Eight of these hold a drone's motors on its tubes and house their speed controllers. Origin: where the motor's axis (z) meets the tube's axis (x).

- Tube: 40 mm outside, 37 mm bore, ends at x = 44; a 3.1 mm cross hole 24 mm from its end must set its angle.
- Above: a motor seat rests at z = 23. Its 83.9 mm spigot with O-ring reaches 5.2 mm down; four M4 screws at radius 48.5, at 55, 135, 225 and 305°.
- Controller, 66 mm square with rounded corners, hangs from the seat and goes in with it.
- Below: a lid, or at four of the eight a node that carries another motor's boom, at z = −24.8, four M4 at radius 39.5, at 0, 90, 180 and 270°; gasket 1 mm thick, 88 mm outside, to be set at 0.8.
- Leads arrive through the tube; at the four with a node, the other motor's leads go on down into it.
- Load: 95 N up and 3.5 N·m; at four of the eight the part below adds 95 N up and, at worst, 54 N·m about x and about y.
- Hosed down, pesticide mist. 1,200 a year.

The controller drops in with the seat, so the housing is a pot open at both ends: 88 mm outside, with a clear 84 mm bore for spigot and O-ring. The lower screw bosses stop at z = −14.5, out of the bore's way. Small lands round their holes stand 0.8 mm proud, so the screws clamp metal to metal and the gasket gets its set squeeze.

The tube socket is 45 mm outside and bored 40.1. It is slit on both sides, and four M3 screws draw it shut. An M3 key screw at x = 68 enters the cross hole. A 28 mm passage lets the leads through. Water could get in by the slits and the tube's lower cross hole, so the tube is bedded in flange sealant all along the socket. The key screw and the four lower screws, whose holes run through to the inside, take threadlocker.

The 54 N·m about y puts 37 MPa on the pot's two 2 × 47 mm side walls. The 54 N·m about x pulls one wall up and the other down by 54 / 0.079 = 684 N, which at 44 mm from the socket adds 41 MPa. Together that is 78 MPa, a third of the 240 MPa at which 6061-T6 yields. The clamp's hold against the 54 N·m about x must be tested.

It is milled from 6061-T6 and anodised, for bare aluminium would corrode against the wet carbon tube. A casting would need these bores and threads machined anyway. Inside corners of 6.5 mm radius let a 12 mm cutter run round them, and hollows between pot and ears save weight.

CAD program (CadQuery, mm):

```python
"""Motor mount. Open at both ends: the motor's seat closes it above, a lid or a node below."""

import cadquery as cq
from math import acos, atan2, cos, degrees, hypot, radians, sin, sqrt

TUBE_D = 40
SEAT_D = TUBE_D + 0.1                       # every seat for that tube
SLIT = 1.5
LEAD_IN = 0.5
KEY_AT = 24
KEY_SEAT = 6
CLEAR = {3: 3.4, 4: 4.5, 5: 5.5, 6: 6.6, 10: 10.2, 12: 12.5}      # clearance holes
POT_D = 88
POT_WALL = 2
MOUNT_BOTTOM, MOUNT_TOP, WAIST_END = -24, 23, 54            # from the tube's axis; the mount is waisted between its pot and its ears
POT_R = POT_D / 2
POT_FILLET = 6.5
SOCKET_D, SOCKET_END, SLIT_FROM = 45, 84, 52
PAD_Y, EAR_Y, EAR_TOP, EAR_BOTTOM, EAR_SPOT = 29.5, 29, 5, -7, 6
EAR_SCREWS = [(x, y) for x in (60, 76) for y in (-25, 25)]
KEY_X, KEY_Z = POT_R + KEY_AT, SOCKET_D / 2 - 0.5
BOSS_D, BOSS_AT, BOSS_TOP = 9, 39.5, -14.5
SEAT_LUG_AT, SEAT_LUG_H = 48.5, 10                          # motor and controller lift out on their seat, after four screws beside the motor
ROOM_D = POT_D - 2 * POT_WALL
MOUNT_WAY = 28
WAY_FROM = 33
GASKET_SET = 0.8
LAND_D = 6.8


def polar(r, *angles):
    return [(r * cos(radians(a)), r * sin(radians(a))) for a in angles]


MOUNT_BOSSES = polar(BOSS_AT, 0, 90, 180, 270)
SEAT_LUGS = polar(SEAT_LUG_AT, 55, 135, 225, 305)           # unevenly spaced, so that the seat fits one way only


def pegs(points, z, d, length):
    """Upright cylinders from z, downward if the length is negative."""
    return cq.Workplane("XY", origin=(0, 0, z)).pushPoints(points).circle(d / 2).extrude(length)


def bossed_arc(path, r, bosses, side):
    """Continues a path along a circle, with bosses blended into it from outside (side 1) or inside (side -1)."""
    reach, blend = r + side * POT_FILLET, BOSS_D / 2 + POT_FILLET
    for x, y in bosses:
        at, turn = hypot(x, y), degrees(atan2(y, x))
        spread = degrees(acos((at ** 2 + reach ** 2 - blend ** 2) / (2 * at * reach)))
        before, after = polar(r, turn - spread, turn + spread)
        boss_from, boss_to = [
            (x + (cx - x) * BOSS_D / 2 / blend, y + (cy - y) * BOSS_D / 2 / blend)
            for cx, cy in polar(reach, turn - spread, turn + spread)
        ]
        path = (
            path.radiusArc(before, -r)
            .radiusArc(boss_from, side * POT_FILLET)
            .radiusArc(boss_to, -side * BOSS_D / 2)
            .radiusArc(after, side * POT_FILLET)
        )
    return path


WAIST_X = sqrt((POT_R + POT_FILLET) ** 2 - PAD_Y ** 2)


def mount_waist():
    """The two hollows between a mount's pot and its ears."""
    return (
        cq.Workplane("XY")
        .pushPoints([((WAIST_X + WAIST_END - POT_FILLET) / 2, side * PAD_Y) for side in (-1, 1)])
        .slot2D(WAIST_END - POT_FILLET - WAIST_X + 2 * POT_FILLET, 2 * POT_FILLET)
        .extrude(SOCKET_D / 2, both=True)
    )


def mount_body():
    neck = PAD_Y - POT_FILLET
    k = POT_R / (POT_R + POT_FILLET)
    return (
        cq.Workplane("XY", origin=(0, 0, MOUNT_BOTTOM))
        .moveTo(POT_R, -neck)
        .lineTo(POT_R, neck)
        .lineTo(WAIST_X, neck)
        .radiusArc((WAIST_X * k, PAD_Y * k), POT_FILLET)
        .threePointArc((-POT_R, 0), (WAIST_X * k, -PAD_Y * k))
        .radiusArc((WAIST_X, -neck), POT_FILLET)
        .close()
        .extrude(MOUNT_TOP - MOUNT_BOTTOM)
    )


def seat():
    """Four lugs blended into the pot's circle, closed by a chord inside the pot."""
    path = cq.Workplane("XY", origin=(0, 0, MOUNT_TOP)).moveTo(*polar(POT_R, 40)[0])
    return bossed_arc(path, POT_R, SEAT_LUGS, 1).close().extrude(-SEAT_LUG_H)


def pot_room():
    """The round room inside, with bosses blended into its wall."""
    r = ROOM_D / 2
    start = polar(r, -45)[0]
    path = cq.Workplane("XY", origin=(0, 0, MOUNT_BOTTOM)).moveTo(*start)
    lower = (
        bossed_arc(path, r, MOUNT_BOSSES, -1)
        .radiusArc(start, -r)
        .close()
        .extrude(BOSS_TOP - MOUNT_BOTTOM)
    )
    upper = (
        cq.Workplane("XZ")
        .polyline([
            (0, BOSS_TOP), (r, BOSS_TOP), (r, MOUNT_TOP - LEAD_IN),
            (r + LEAD_IN, MOUNT_TOP), (0, MOUNT_TOP),
        ])
        .close()
        .revolve(360, (0, 0), (0, 1))
    )
    return lower, upper


def socket_body():
    r = SOCKET_D / 2
    reach = r + POT_FILLET
    k = r / reach
    top, bottom = EAR_TOP + POT_FILLET, EAR_BOTTOM - POT_FILLET
    top_y, bottom_y = sqrt(reach ** 2 - top ** 2), sqrt(reach ** 2 - bottom ** 2)
    return (
        cq.Workplane("YZ", origin=(POT_R, 0, 0))
        .moveTo(EAR_Y, EAR_BOTTOM)
        .lineTo(EAR_Y, EAR_TOP)
        .lineTo(top_y, EAR_TOP)
        .radiusArc((top_y * k, top * k), POT_FILLET)
        .threePointArc((0, r), (-top_y * k, top * k))
        .radiusArc((-top_y, EAR_TOP), POT_FILLET)
        .lineTo(-EAR_Y, EAR_TOP)
        .lineTo(-EAR_Y, EAR_BOTTOM)
        .lineTo(-bottom_y, EAR_BOTTOM)
        .radiusArc((-bottom_y * k, bottom * k), POT_FILLET)
        .threePointArc((0, -r), (bottom_y * k, bottom * k))
        .radiusArc((bottom_y, EAR_BOTTOM), POT_FILLET)
        .close()
        .extrude(SOCKET_END - POT_R)
    )


def tube_socket(body, way):
    """A socket for the 40 mm tube, slit on both sides and drawn shut by four M3 screws, with a key screw on top."""
    bore = (
        cq.Workplane("XY")
        .polyline([
            (WAY_FROM, 0), (WAY_FROM, way / 2), (POT_R, way / 2), (POT_R, SEAT_D / 2),
            (SOCKET_END - LEAD_IN, SEAT_D / 2), (SOCKET_END, SEAT_D / 2 + LEAD_IN), (SOCKET_END, 0),
        ])
        .close()
        .revolve(360, (0, 0), (1, 0))
    )
    slit = cq.Workplane("XY", origin=((SLIT_FROM + SOCKET_END) / 2, 0, 0)).box(SOCKET_END - SLIT_FROM, POT_D, SLIT)
    return (
        body.union(socket_body().cut(mount_waist()))
        .cut(bore)
        .cut(slit)
        .cut(pegs(EAR_SCREWS, EAR_TOP, EAR_SPOT, SOCKET_D / 2))
        .cut(pegs(EAR_SCREWS, EAR_TOP, CLEAR[3], -EAR_TOP))
        .cut(pegs(EAR_SCREWS, 0, 3, -SOCKET_D / 2))
        .cut(pegs([(KEY_X, 0)], KEY_Z, KEY_SEAT, 1))
        .cut(pegs([(KEY_X, 0)], KEY_Z, 3, -KEY_Z))
    )


mount = mount_body().union(seat())
for room in pot_room():
    mount = mount.cut(room)
mount = tube_socket(mount, MOUNT_WAY)
mount = (
    mount.cut(pegs(SEAT_LUGS, MOUNT_TOP, 4, -SEAT_LUG_H))
    .union(pegs(MOUNT_BOSSES, MOUNT_BOTTOM, LAND_D, -GASKET_SET))
    .cut(pegs(MOUNT_BOSSES, BOSS_TOP, 4, -(BOSS_TOP - MOUNT_BOTTOM + GASKET_SET)))
)

result = mount
```
